Fixes a pruner's hook to the end of its pole. Datum: pole axis at the holder's rear end; sides as seen from the rear.

- Pole: 25 mm outside and 22.6 mm inside, entering 47 mm and bonded. It pushes forward with 4.2 kN in a cut. A guide slides inside it.
- Side screw: M5 × 8 with a 1.2 mm washer, 21 mm along, on the right. It locates the pole but must not reach the guide.
- Links leave through the front and need a 23 mm opening.
- Hook: a flat tang lies against a face 2.5 mm left of the axis. Two shoulder screws, 6 mm across with 12 mm shoulders, pass from the right at 9.5 and 39.5 mm, 22 mm above the axis. At least 5 mm of each shoulder must reach into the tang.
- The hook pulls back with 4.2 kN along the pole's axis.
- Outdoors; 20,000 a year.

A sleeve and an upright flange in one die casting put the hook above the pole with no joint between. I use A380 with one slide for the bore, then bore, ream and polish it.

The pull acts 22 mm below the screws. Each screw takes half of 4.2 kN along the pole, plus 4.2 × 22/30 = 3.1 kN across it, 3.7 kN in all. The screws' undercut below the head leaves 4.5 mm of the 6.5 mm flange in bearing, at about 137 MPa. The holes are reamed to 6.02 mm so that both shoulders share the load, and 5.5 mm of each reaches the tang.

The sleeve is 32 mm outside with a 25.15 mm bore, a slip fit for adhesive. A 3 mm lip stops the pole and leaves the 23 mm opening.

Two gussets, one at each end, brace the flange against the sideways offset of the pull. The side boss stands 18.4 mm from the axis, so the screw's tip ends 11.6 mm out, within the pole's wall.

The model, in CadQuery:

```python
"""Head holder."""

import math
import cadquery as cq

M5 = 5
DRAFT = 1.5
POCKET_DRAFT = 4
ROOT_R = 1
SOCKET_FLOOR_X = 86
LEAD_IN = 0.5
POLE_X = SOCKET_FLOOR_X
POLE_L = 599
BLADE_T = 5
JAW_PLAY = 0.01
FLANGE_HOLE_D = 6.02
HOLDER_X, HOLDER_L, HOLDER_D = 638, 50, 32
FLANGE_TOP, FLANGE_CHAMFER, FLANGE_R = 35, (15, 6.5), 2
FLANGE_T, HOLDER_BORE, LIP_D = 6.5, 25.15, 23  # a slip fit, bonded
GUSSET_T, GUSSET_TOP = 2.5, 27
HEAD_SCREW_AT, HEAD_SCREW_PITCH, HEAD_SCREW_Z, SIDE_SCREW_AT = 9.5, 30, 22, 21
SIDE_BOSS_D, SIDE_BOSS_Y = 10, 18.4  # so high that the screw's tip ends within the pole's wall, clear of the guide
HOOK_Y = BLADE_T / 2 + JAW_PLAY
HEAD_SCREWS = [HEAD_SCREW_AT, HEAD_SCREW_AT + HEAD_SCREW_PITCH]
HOLDER_DEPTH = POLE_X + POLE_L - HOLDER_X


def slope(degrees):
    return math.tan(math.radians(degrees))


def holder_body():
    """The holder's outside, from its rear end at x = 0: sleeve, flange, two gussets and the side screw's boss."""
    front = HOOK_Y - FLANGE_T
    flange = cq.Workplane("XY", origin=(0, front, 0)).box(HOLDER_L, FLANGE_T, FLANGE_TOP + 1, centered=False)
    body = cq.Workplane("YZ").circle(HOLDER_D / 2).extrude(HOLDER_L).union(flange)
    for y, radius in ((front, FLANGE_R), (HOOK_Y, 0.8)):
        root = (HOLDER_L / 2, y, math.sqrt((HOLDER_D / 2) ** 2 - y**2))
        body = body.edges(cq.selectors.NearestToPointSelector(root)).fillet(radius)

    y1, z1 = front + 1, GUSSET_TOP + 2
    y2, z2 = -HOLDER_D / 2 + 1.5, 6
    thick1 = GUSSET_T + (HOLDER_D / 2 + y1) * slope(POCKET_DRAFT)
    thick2 = GUSSET_T + (HOLDER_D / 2 + y2) * slope(POCKET_DRAFT)
    for x, way in ((0, 1), (HOLDER_L, -1)):
        gusset = (
            cq.Workplane("XZ", origin=(x, y1, 0))
            .moveTo(way * thick1 / 2, z1 / 2)
            .rect(thick1, z1)
            .workplane(offset=y1 - y2)
            .moveTo(way * thick2 / 2, z2 / 2)
            .rect(thick2, z2)
            .loft()
        )
        body = body.union(gusset)

    boss = cq.Solid.makeCone(
        SIDE_BOSS_D / 2,
        SIDE_BOSS_D / 2 + 4 * slope(10),
        4,
        cq.Vector(SIDE_SCREW_AT, -SIDE_BOSS_Y, 0),
        cq.Vector(0, 1, 0),
    )
    body = (
        body.union(cq.Workplane(obj=boss))
        .edges(cq.selectors.NearestToPointSelector((SIDE_SCREW_AT, -HOLDER_D / 2, 0)))
        .fillet(ROOT_R)
    )

    corners = [
        (0, -HOLDER_D),
        (HOLDER_L, -HOLDER_D),
        (HOLDER_L, FLANGE_TOP),
        (FLANGE_CHAMFER[0], FLANGE_TOP),
        (0, FLANGE_TOP - FLANGE_CHAMFER[1]),
    ]
    outline = cq.Sketch().polygon(corners + corners[:1])
    for (x, z), radius in zip(corners[2:], (2, 4, 2)):
        outline = outline.reset().vertices(cq.selectors.NearestToPointSelector((x, z, 0))).fillet(radius)
    outline = outline.reset()
    envelope = (
        cq.Workplane("XZ")
        .placeSketch(outline)
        .extrude(HOLDER_D, taper=DRAFT)
        .mirror("XZ", union=True)
    )
    return body.intersect(envelope)


# the pole's socket, with the chamfer in its mouth and the lip at its end
socket = (
    cq.Workplane("XY")
    .polyline([
        (0, 0),
        (0, HOLDER_BORE / 2 + LEAD_IN),
        (LEAD_IN, HOLDER_BORE / 2),
        (HOLDER_DEPTH, HOLDER_BORE / 2),
        (HOLDER_DEPTH, LIP_D / 2),
        (HOLDER_L, LIP_D / 2),
        (HOLDER_L, 0),
    ])
    .close()
    .revolve(360, (0, 0, 0), (1, 0, 0))
)
head_holes = (
    cq.Workplane("XZ", origin=(0, FLANGE_T, 0))
    .pushPoints([(x, HEAD_SCREW_Z) for x in HEAD_SCREWS])
    .circle(FLANGE_HOLE_D / 2)
    .extrude(2 * FLANGE_T)
)
side_hole = cq.Workplane("XZ").moveTo(SIDE_SCREW_AT, 0).circle(M5 / 2).extrude(HOLDER_D)

result = holder_body().cut(socket).cut(head_holes).cut(side_hole)
```
